In a small quadcopter, the flat cell slides into a cage below the airframe and must neither rattle nor creep out. Something is needed between the two.

- Above: the flat underside of two 9 mm wide arms that cross at right angles, at ±45° to the cell's length.
- Below: the cell's top face, 24 mm wide, 2.2 mm under the arms when seated.
- To go in or out, the cell has to rise 0.6 mm over a lip, by hand.
- It stays on the airframe when the cell is changed.
- Indoor use, 20 a year, no tooling budget.

The gap is 2.2 mm with the cell seated and 1.6 mm while it passes the lip. Foam 3 mm thick is squeezed by about a quarter in the first case, enough to keep the cell down behind the lip, and by nearly half in the second, which a hand can still manage. A rigid spacer could not do both.

The pad is a 12 mm square, cut from self-adhesive sheet and stuck to the arms. Set square to the cell, a pad of up to about 12.7 mm lies wholly on the crossing, so no edge hangs free to be peeled off by the sliding cell. The corners are rounded to 1 mm for the same reason.

CAD program (FreeCAD, mm):

```python
"""Cell pad."""

import FreeCAD as App
import Part
from FreeCAD import Vector

FOAM_T = 3
FOAM_R = 1
CELL_PAD = (12, 12)

width, depth = CELL_PAD
pad = Part.makeBox(width, depth, FOAM_T, Vector(-width / 2, -depth / 2, 0))

# round the four upright edges
corners = [
    e for e in pad.Edges
    if e.BoundBox.ZLength > FOAM_T / 2
]
pad = pad.makeFillet(FOAM_R, corners)

result = pad
Part.show(result)
```
